- Needed: 150 a year, one per vehicle, to keep spray and dust (IP54) off a control board on an upright metal panel.
- The board is 230 × 160, its face 7 mm off the panel. Plugs and wire bends need 40 mm above it.
- Sockets, from the board's centre: (80, -62), (25, -62), (-40, -62), (-86, -62), (70, 62), (20, 62), (-40, 62), (-90, 62).
- Looms arrive with plugs fitted, after this part is in place. Each plug must go in over its socket and then be pushed home by hand.
- Slit sealing grommets close round the looms: oval 46 × 30 at (25, -62), (-86, -62) and (-40, 62), round 30 at the rest. Both kinds are made for a 3 mm wall.
- A flat lid, 214 × 88, comes last, on M4 screws spaced 110 × 75.
- A foam gasket lies on the panel, 2 mm thick when squeezed.
- Fault arcs are possible, so it must not feed a flame.

A shallow box with one open side suits vacuum forming over a plug; 150 a year would not carry an injection mould. Flame-retardant ABS, rated V-0 to UL 94 at 1.5 mm, meets the fire need.

The model shows an even 3 mm, which a 3 mm sheet would not give: some 600 cm² of sheet inside the flange's outline must cover about 1000 cm², so it would average 1.8 mm. Form the cover from 4 mm sheet. With 3 mm left on the top, where the grommets and rivet nuts sit, the sides and flange then average 2 mm. Measure the first cover: it needs 3 mm on the top and 1.5 mm at its thinnest.

The dome is 252 × 182 at its foot and 56 high, with 3° of draft and rounded edges so the sheet releases and does not thin sharply. The foot, where the dome meets the flange, has a 4 mm radius on the plug's side, as much as the sheet is thick: at a sharp foot the sheet would thin, or bridge the corner. The dome leaves about 8 mm round the board and 48 above it. A flange of 282 × 212 lies on the gasket; outside the foot's radius 14 mm of it is flat, 5 mm of that inside the screw holes. Eight screws hold it, two on each side, to keep the squeeze even.

The eight grommet holes sit straight over their sockets, so each plug goes in without a bend. Between the two rows a window of 190 × 56 lets fingers push the plugs home. No loom passes through it, so a flat lid can shut it. Four 6 mm holes round the window take rivet nuts for the lid, as 3 mm of ABS holds no thread. Openings are routed and screw holes drilled after forming.

The model, in CadQuery:

```python
"""IO cover. Screwed to the control panel before any loom is laid. Each plug goes in through the hole over its socket, and is pushed home through the window.
x and y run from the board's centre; z = 0 is the flange's underside, 2 mm off the panel."""

import cadquery as cq

IO_COVER = (252, 182, 56)
IO_COVER_T = 3
IO_COVER_DRAFT = 3
IO_FOOT_R = 4  # where the dome meets the flange, on the plug's side: the thickness of the sheet
IO_FLANGE = (282, 212)
IO_WINDOW = (190, 56)
IO_LID_HOLES = (110, 75)
LID_NUT_D = 6
IO_ROW, GLAND_W, GLANDS = 62, 30, {46: 12, 30: 5}  # glands: the length of the hole, which passes the plug, and the bore
IO_PLUGS = {  # place on the board, and the net of each pin; no two are of one size
    "J1": ((80, -IO_ROW), "+24V +24V SAFE GND GND COIL MIRROR RELEASED".split()),
    "J2": ((25, -IO_ROW), "SHIELD V_AUX GND CAN_H CAN_L SHIELD V_AUX GND CAN_H CAN_L STO_A STO_B GND FAST STO_A STO_B GND FAST".split()),
    "J3": ((70, IO_ROW), "SAFE BRAKE KEY BRAKE_SET".split()),
    "J4": ((20, IO_ROW), "V_AUX LAMP_L V_AUX LAMP_R STOP_A CHAIN_A STOP_B CHAIN_B".split() + [None] * 2),
    "J5": ((-86, -IO_ROW), ("V_SENSE GND BUMPER_LA BUMPER_LB V_SENSE GND BUMPER_RA BUMPER_RB V_SENSE GND LIMIT_L V_SENSE GND LIMIT_R V_AUX HORN "
                            "V_SENSE GND STRAIGHT_A STRAIGHT_B").split()),
    "J6": ((-40, IO_ROW), ("BRAKE_SET STOP_A BRAKE_SET STOP_B V_SENSE AUTO V_SENSE MANUAL V_SENSE GND CAN_H CAN_L "
                           "+5V GND ANGLE_A ANGLE_B V_SENSE RESET_A V_SENSE RESET_B V_SENSE GND PRESENCE").split() + [None]),
    "J7": ((-90, IO_ROW), "SHIELD V_PC GND CAN_H CAN_L".split() + [None]),
    "J8": ((-40, -IO_ROW), "V_SENSE GND OSSD_A OSSD_B WARN FAST SLOW SHIELD".split() + [None] * 4)}


def grid(dx, dy, centre=(0, 0)):
    """The four corners of a rectangular hole pattern."""
    return [(centre[0] + i * dx / 2, centre[1] + j * dy / 2) for i in (-1, 1) for j in (-1, 1)]


def centred(width, height, radius):
    return cq.Sketch().rect(width, height).vertices().fillet(radius)


IO_COVER_SCREWS = grid(IO_FLANGE[0] - 14, IO_FLANGE[1] / 2) + grid(IO_FLANGE[0] / 2, IO_FLANGE[1] - 14)
IO_LID_SCREWS = grid(*IO_LID_HOLES)
IO_GLANDS = {hole: [ref for ref, (_, nets) in IO_PLUGS.items() if (len(nets) > 12) == (hole == max(GLANDS))] for hole in GLANDS}


def io_cover_body(wall=0):
    """The cover's dome as a solid; with a wall, the room inside it."""
    w, h, deep = IO_COVER
    return (
        cq.Workplane("XY")
        .placeSketch(centred(w - 2 * wall, h - 2 * wall, 14 - wall))
        .extrude(deep - wall, taper=IO_COVER_DRAFT)
        .faces(">Z").edges().fillet(7 - wall)
    )


flange = (
    cq.Workplane("XY")
    .placeSketch(centred(*IO_FLANGE, 20))
    .extrude(IO_COVER_T)
    .cut(cq.Workplane("XY").pushPoints(IO_COVER_SCREWS).circle(4.5 / 2).extrude(IO_COVER_T))
)
cover = io_cover_body().union(flange).cut(io_cover_body(IO_COVER_T))

for z, r in ((IO_COVER_T, IO_FOOT_R - IO_COVER_T), (0, IO_FOOT_R)):  # the foot's outside, then the plug's side
    foot = cq.selectors.BoxSelector(
        (-IO_COVER[0] / 2, -IO_COVER[1] / 2, z - 0.01), (IO_COVER[0] / 2, IO_COVER[1] / 2, z + 0.01)
    )
    cover = cover.edges(foot).fillet(r)

roof = cq.Workplane("XY", origin=(0, 0, IO_COVER[2] - IO_COVER_T))
cover = cover.cut(roof.placeSketch(centred(*IO_WINDOW, 10)).extrude(IO_COVER_T))
for length, refs in IO_GLANDS.items():
    places = roof.pushPoints([IO_PLUGS[ref][0] for ref in refs])
    holes = places.circle(GLAND_W / 2) if length == GLAND_W else places.slot2D(length, GLAND_W)
    cover = cover.cut(holes.extrude(IO_COVER_T))
cover = cover.cut(roof.pushPoints(IO_LID_SCREWS).circle(LID_NUT_D / 2).extrude(IO_COVER_T))

result = cover
```
